Down the middle of an arched cabinet's front, this upright props the shelves and holds the drawer case. Heights are from the floor, x from the cabinet's middle, and depth from the front arch's plane. It stands on a 28 mm cross rail centred at 140 mm and ends under the arch, a 28 mm pole bent to a 388 mm radius about a centre 1,410 mm up. It may fill x = 0 to 33.5 mm, where a drawer front begins.

Three 28 mm shelf rails cross behind it, centred 26 mm back at 686, 1,048 and 1,410 mm, each bringing about 24 N. A flat post, 28 mm thick, touches it 14 mm back, with 4 x 50 mm screws arriving at 231 and 413 mm and up to 190 N down. A 4 x 45 mm screw comes through each shelf rail, 3 mm below its centre. Two more run in along the pole's axis: a 4 x 55 mm one down through the arch, and a 4 x 70 mm one up through the cross rail and the 18 mm brace under it. The cabinet lives indoors. Yearly need: 400.

The load adds up to about 260 N, which is under 1 MPa even where the pole is cut, so looks and joints set the size. A 28 mm rattan pole, centred at x = 14.5 mm, matches its neighbours and stays clear of the drawer front. Rattan is solid, so the screws along its axis hold; bamboo is hollow there.

It is sawn to length, coped and drilled in a jig. The foot is coped square to the cross rail. The top cope is tilted about 2 degrees, because the arch already slopes at this distance from the middle.

Each shelf rail sits in a seat 2 mm deep. The seat locates the rail and gives the glue a curved face, while taking little from the pole. The 3 mm pilots for rails and post are blind and stop at least 4 mm short of the front, so nothing shows there.

The part in FreeCAD (millimetres):

```python
"""Right centre pole, drawn about its own axis: x = 0 here is 14.5 mm right of the cabinet's middle."""

from math import asin, cos, degrees, radians, sin, sqrt

import FreeCAD as App
import Part
from FreeCAD import Vector

POLE = 28
LEG_X = 388
BASE_Z = 140
PITCH, SHELF_PITCH = 182, 362
DRAWER_LEVELS = [BASE_Z + PITCH * k for k in range(3)]
SHELF_LEVELS = [BASE_Z + 3 * PITCH + SHELF_PITCH * k for k in range(3)]
LEVELS = DRAWER_LEVELS + SHELF_LEVELS
SPRING_Z = LEVELS[-1]
CROWN_Z = SPRING_Z + LEG_X
SEAT = 2  # the shelf rails pass behind the centre poles, in seats this deep
RAIL_Y = POLE - SEAT
CENTRE_X = 14.5
HORN = 10
CROWN_HORN = 12
PLAY = 0.2  # in glued joints
BRACE_D = 18
PILOT_D = 3
LONG_SCREW, FRAME_SCREW, CASE_SCREW, RAIL_SCREW = 70, 55, 50, 45
SINK = 2  # heads lie this far under the crest of a pole
STAGGER = 3  # screws that cross pass above and below the level
POST_T = 28
X, Y, Z = Vector(1, 0, 0), Vector(0, 1, 0), Vector(0, 0, 1)


def polar(angle):
    """Direction in the plane of an arch."""
    return X * cos(radians(angle)) + Z * sin(radians(angle))


def bore(at, along, d, depth):
    """Each hole starts 1 mm clear of the work."""
    shank = Part.makeCylinder(d / 2, depth + 1, at - along, along)
    tip = Part.makeCone(d / 2, 0, 0.3 * d, at + along * depth, along)
    return shank.fuse(tip)


def cope(centre, along, d=POLE):
    return Part.makeCylinder(d / 2, 40, centre - along * 20, along)


def pilot(centre, along, screw, d=POLE):
    """For a screw that comes through the pole of diameter d at centre."""
    return bore(centre + along * (d / 2 - 0.5), along, PILOT_D, screw + SINK - d + 1)


CROWN_DROP = LEG_X - sqrt(LEG_X**2 - CENTRE_X**2)
FRONT_POST_ZS = [z + PITCH / 2 for z in DRAWER_LEVELS[:2]]  # between the runners, where a hand has room


def make_pole(d, start, end, holes):
    pole = Part.makeCylinder(d / 2, end - start, Z * start)
    for hole in holes:
        pole = pole.cut(hole)
    return pole


CENTRE_ENDS = (BASE_Z + HORN, CROWN_Z - CROWN_DROP - CROWN_HORN)


def centre_pole_holes(side):
    top, foot = Z * (CROWN_Z - CROWN_DROP - PLAY), Z * BASE_Z
    return [
        cope(top, polar(-side * degrees(asin(CENTRE_X / LEG_X)))),
        cope(foot, X * -1),
        pilot(top, Z * -1, FRAME_SCREW),
        pilot(foot, Z, LONG_SCREW - BRACE_D),
        *[cope(Vector(0, RAIL_Y, z), X) for z in SHELF_LEVELS],
        *[pilot(Vector(0, RAIL_Y, z - STAGGER), Y * -1, RAIL_SCREW) for z in SHELF_LEVELS],
        *[bore(Vector(0, POLE / 2, z), Y * -1, PILOT_D, CASE_SCREW - POST_T + 1) for z in FRONT_POST_ZS],
    ]


result = make_pole(POLE, *CENTRE_ENDS, centre_pole_holes(1))
Part.show(result)
```
